This is the upper of two crossing blades in hand snips for 1.2 mm steel of 600 MPa; with the bolt axis as origin, z = 0 on the shear plane and x toward the handles, it turns on an 8.46 mm shank whose 12.2 × 2.5 mm head must sink flush, seated at z = 5. A 4.9 mm pin at (49.6, −20.5) joins its tail to a handle with 2 mm walls, 8 mm apart inside and centred on z = 0, while the opposing edge, convex to R200, runs from (−42.7, −20.4) to (−12, −2.6) when open and must be met at 17 to 20° as the jaws close by 19.7°. A hard squeeze puts 1,600 N on the pin and 4,000 N on the jaw 20 mm from the bolt, in oil and damp, and 30,000 blades are needed a year.

The jaw works on one side of the shear plane, but the tail must be centred on it. The blade therefore steps through the plane, which suits a drop forging of O1 tool steel with 8° draft. The body is tempered tough, and only the edge is induction hardened.

The boss is 7.5 mm thick: 2.5 mm for the sunk head and 5 mm of bore. The 8.5 mm bore leaves 0.04 mm of play. The tail is 7.4 mm thick, with 0.3 mm free on each side in the handle, and its back is cut down where the handle's wall passes.

The edge is 34 mm long and crowned to R200, with a 75° wedge. A straight edge would let the crossing angle drop toward the tips. From 21 mm out the shear face leans over the plane, by 0.05 mm at the tip, so that the edges stay in contact.

The ground faces end in round run-outs, R2.5 at the throat and R4 before the tail's step, because a sharp corner there would start a crack.

The model, in FreeCAD:

```python
"""Upper blade."""

import FreeCAD as App
import Part
from FreeCAD import Vector
from math import copysign, cos, dist, radians, sin, sqrt, tan

PIVOT = (23.5, 0)  # handle rivet
OPEN = 17
PIN = (31, 12)  # tail pin, along and across its handle
PIN_HOLE = 5
HANDLE_PLACE = App.Placement(Vector(*PIVOT, 0), App.Rotation(Vector(0, 0, 1), OPEN))
TAIL_X, TAIL_Y, _ = HANDLE_PLACE.multVec(Vector(*PIN, 0))
BLADE_T, TONGUE_T = 7.5, 7.4
DRAFT, STOCK, EDGE_R = 8, 1.1, 1  # of the forging
CROWN_R, RUN_OUT = 200, 3  # the edges are convex, to keep their angle to each other, and run out straight in the throat
WEDGE = 75  # between flank and shear face
SET, SET_FROM = 0.05, 21  # the upper jaw bows over the shear plane, from SET_FROM before the bolt, and so presses on the lower edge
STEP_ANGLE, STEP_FOOT, STEP_SLOPE = -56, 14.5, 40  # the tail steps through the shear plane
RELIEF_AT, RELIEF_R, RELIEF_DEPTH = 12, 4, 0.1  # the ground face runs out in a round relief, which blends into the step
THROAT_R = 2.5  # each jaw's flank is ground for its length from the tip, and runs out in a round throat, which blends into the boss
RAMP_FROM, RAMP_TO, RAMP_R = 5.5, 23, 20  # the back falls to the tongue
SEAT_X, SEAT_Y, SEAT_ANGLE, SEAT_R = 8.1, -11.4, -36.5, 6  # seat for the handle's wall
FLOOR_R = 0.5  # round the floors of seat and recess
PAD_TOP = 9
TAIL = [(2, -17.4, 30), (20, -25, 50), (55.6, -26.7, 5.8), (55.6, -14.5, 5.8), (15.8, -13.5, 10),
        (10.2, -3, 15), (9.5, 5, 8), (0, 11.5, 8), (-7, 5, 5)]
UPPER = dict(tip=(-47.7, -5.8), throat=(-12.3, -4.3), flank=34.7, root=(-15.4, -1.7, 2.2), fullness=(1.5, 1.3, 3, 3), crest=0.42, set=SET, jaw=[
    (0, 1.3, -1.3, 0.6, 1.9), (3, 4.1, -1.3, 0.6, 3.5), (8, 7.8, -1.3, 0.6, 5.1), (16, 12.6, -1.3, 0.6, 6.6), (24, 16.1, -1.3, 0.6, 7.2),
    (32, 17.8, -1.3, 0.6, 7.5), (40, 18.4, -1.3, 0.6, 8.3), (46, 17, -1.3, 0.6, 9.8), (51, 12.2, -1.3, 0.6, 10.5)])
BOLT_HEAD_H = 2.5
RECESS_D = 12.5
BOLT_HOLE = 8.5
BORE_CHAMFER = 0.3
HEAD_SEAT = BLADE_T - BOLT_HEAD_H

ORIGIN, X_AXIS, Y_AXIS, Z_AXIS = Vector(0, 0, 0), Vector(1, 0, 0), Vector(0, 1, 0), Vector(0, 0, 1)


def polar(radius, angle):
    return radius * cos(radians(angle)), radius * sin(radians(angle))


def rounded(corners, z=0, inset=0):
    """A closed outline from corners (x, y, radius), anticlockwise. Only an outline with all corners round can be inset."""
    points = [Vector(x, y, z) for x, y, _ in corners]
    stops = []
    for i, corner in enumerate(points):
        radius = corners[i][2]
        if not radius:
            stops.append([corner])
            continue
        before = (points[i - 1] - corner).normalize()
        after = (points[(i + 1) % len(points)] - corner).normalize()
        inward = (before + after).normalize()
        half = before.getAngle(after) / 2
        centre = corner + inward * (radius / sin(half))
        reach = radius / tan(half)
        ratio = (radius - copysign(inset, after.cross(before).z)) / radius
        arc = (corner + before * reach, centre - inward * radius, corner + after * reach)
        stops.append([centre + (point - centre) * ratio for point in arc])
    edges = []
    for i, stop in enumerate(stops):
        if len(stop) == 3:
            edges.append(Part.Arc(*stop).toShape())
        edges.append(Part.LineSegment(stop[-1], stops[(i + 1) % len(stops)][0]).toShape())
    return Part.Wire(edges)


def conic(start, corner, end, weight):
    """A hyperbola from start to end, across x, tangent to the lines to the corner. It nears the corner as the weight grows from 1."""
    curve = Part.BSplineCurve()
    curve.buildFromPolesMultsKnots([start, corner, end], [3, 3], [0, 1], False, 2, [1, weight, 1])
    return curve.toShape()


def section(x, y0, y1, z0, parting, z1, fullness, lean, crest=0.5):
    """Four conic quarters across x, widest at the parting. Fullness 4 is nearly square."""
    top, middle = (y0 + crest * (y1 - y0), z1), ((y0 + y1) / 2, z0)
    edges = []
    for y, way, (end, z), weight in zip((y0, y1, y0, y1), (1, -1, 1, -1), [top, top, middle, middle], fullness):
        inset = min(abs(z - parting) * tan(radians(lean)), abs(end - y) / 2)
        edges.append(conic(Vector(x, y, parting), Vector(x, y + way * inset, z), Vector(x, end, z), weight))
    return Part.Wire(edges)


def edge_place():
    """Origin at the tip, x along the cutting edge."""
    (x0, y0), (x1, y1) = UPPER["tip"], UPPER["throat"]
    return App.Placement(Vector(x0, y0, 0), App.Rotation(X_AXIS, Vector(x1 - x0, y1 - y0, 0)))


def edge_point(x, inset=0):
    """A point of the crowned edge, in the edge's plane."""
    half = dist(UPPER["tip"], UPPER["throat"]) / 2
    return x, sqrt(CROWN_R ** 2 - half ** 2) - sqrt(CROWN_R ** 2 - (x - half) ** 2) + inset


def throat_centre():
    """The centre of the round throat, in the edge's plane."""
    _, y = edge_point(dist(UPPER["tip"], UPPER["throat"]) - RUN_OUT, RELIEF_DEPTH - THROAT_R)
    return UPPER["flank"], y


def set_slope():
    x, y = UPPER["tip"]
    along, across = polar(1, -STEP_ANGLE)
    return UPPER["set"] / (-(x * across + y * along) - SET_FROM)


def jaw_section(x, width, low, parting, high):
    edge = edge_point(x)[1]
    return section(x, edge - STOCK - parting * tan(radians(DRAFT)), width, low, parting, high, UPPER["fullness"], DRAFT, UPPER["crest"])


def drafted(corners, parting, height):
    """A half of the forging, from the parting up or down."""
    base = rounded(corners, parting)
    end = rounded(corners, parting + height, abs(height) * tan(radians(DRAFT)))
    return Part.makeLoft([base, end], True, True)


def middle_normal(face):
    u0, u1, v0, v1 = face.ParameterRange
    return face.normalAt((u0 + u1) / 2, (v0 + v1) / 2)


def forging():
    """A blade as it leaves the dies, with stock on shear face, edge and the tongue's back. The tongue's underside is drawn at its finished height."""
    parting, tongue, far = UPPER["jaw"][-1][3], TONGUE_T / 2 + STOCK, 60
    corners = [UPPER["root"], *TAIL]
    back = [(-far, BLADE_T, 0), (RAMP_FROM, BLADE_T, RAMP_R), (RAMP_TO, tongue, RAMP_R), (far, tongue, 0), (far, far, 0), (-far, far, 0)]
    above_back = Part.Face(rounded(back, -far)).extrude(Vector(0, 0, 2 * far)).rotated(ORIGIN, X_AXIS, 90)
    body = (
        drafted(corners, parting, BLADE_T + STOCK - parting)
        .fuse(drafted(corners, parting, -TONGUE_T / 2 - parting))
        .cut(above_back)
    )
    sides = [face for face in body.Faces if 0 < middle_normal(face).z < 0.5]
    rim = [edge for face in sides for edge in face.Edges if edge.BoundBox.ZMin > parting + 0.5]
    body = body.makeFillet(EDGE_R, rim)

    x, z = polar(far, -STEP_SLOPE)
    profile = [Vector(STEP_FOOT + px, -far, pz - STOCK) for px, pz in [(0, 0), (-far, 0), (-far, -far), (x, z), (0, 0)]]
    step = Part.Face(Part.makePolygon(profile)).extrude(Vector(0, 2 * far, 0)).rotated(ORIGIN, Z_AXIS, STEP_ANGLE)
    jaw = Part.makeLoft([jaw_section(*row) for row in UPPER["jaw"]], True, False, False, 8)
    jaw.Placement = edge_place()
    above = Part.makeBox(4 * far, 4 * far, far, Vector(-2 * far, -2 * far, BLADE_T))
    return body.cut(step).fuse(jaw).cut(above)


def machined_blade(hole):
    far, length = 70, dist(UPPER["tip"], UPPER["throat"])
    profile = [(-far, -2 * STOCK), (far, -2 * STOCK), (far, 0), (-SET_FROM, 0), (-far, set_slope() * (SET_FROM - far)), (-far, -2 * STOCK)]
    shear_face = (
        Part.Face(Part.makePolygon([Vector(RELIEF_AT, y, z) for y, z in profile]))
        .extrude(Vector(-far, 0, 0))
        .rotated(ORIGIN, Z_AXIS, STEP_ANGLE)
    )
    relief = (
        Part.makeCylinder(RELIEF_R, 2 * far, Vector(RELIEF_AT, -far, RELIEF_DEPTH - RELIEF_R), Y_AXIS)
        .rotated(ORIGIN, Z_AXIS, STEP_ANGLE)
    )
    x, y = polar(far, SEAT_ANGLE)
    outline = [(SEAT_X, far, 0), (SEAT_X, SEAT_Y, SEAT_R), (SEAT_X + x, SEAT_Y + y, 0), (SEAT_X + x, far, 0)]
    seat = Part.Face(rounded(outline, TONGUE_T / 2)).extrude(Vector(0, 0, BLADE_T))
    seat = seat.makeFillet(FLOOR_R, [edge for edge in seat.Edges if edge.BoundBox.ZMax < TONGUE_T / 2 + 0.1])
    blade = forging().cut(shear_face).cut(relief).cut(seat)

    # flank and throat
    start, middle, end = [Vector(*edge_point(x), 0) for x in (-3, length / 2, length - RUN_OUT)]
    flank = Part.Wire([
        Part.Arc(start, middle, end).toShape(),
        *Part.makePolygon([end, Vector(UPPER["flank"], end.y, 0), Vector(UPPER["flank"], -6, 0), Vector(-3, -6, 0), start]).Edges,
    ])
    throat = Part.Wire(Part.Circle(Vector(*throat_centre(), 0), Z_AXIS, THROAT_R).toShape())
    rise = Vector(0, *polar(1, WEDGE))  # the way up the flank, in the edge's plane
    for profile in flank, throat:
        tool = Part.Face(profile).extrude(rise * 20).translated(rise * -10)
        tool.Placement = edge_place() * tool.Placement
        blade = blade.cut(tool)

    bolt_hole = Part.makeCylinder(hole / 2, 2 * far, Vector(0, 0, -far))
    pin_hole = Part.makeCylinder(PIN_HOLE / 2, 2 * far, Vector(TAIL_X, -TAIL_Y, -far))
    return blade.cut(bolt_hole).cut(pin_hole)


mouth = BOLT_HOLE / 2 + BORE_CHAMFER
recess = Part.Face(rounded(
    [(0, HEAD_SEAT - mouth, 0), (mouth, HEAD_SEAT, 0), (RECESS_D / 2, HEAD_SEAT, FLOOR_R), (RECESS_D / 2, PAD_TOP, 0), (0, PAD_TOP, 0)],
)).revolve(ORIGIN, Y_AXIS, 360).rotated(ORIGIN, X_AXIS, 90)

result = machined_blade(BOLT_HOLE).cut(recess).removeSplitter()
Part.show(result)
```
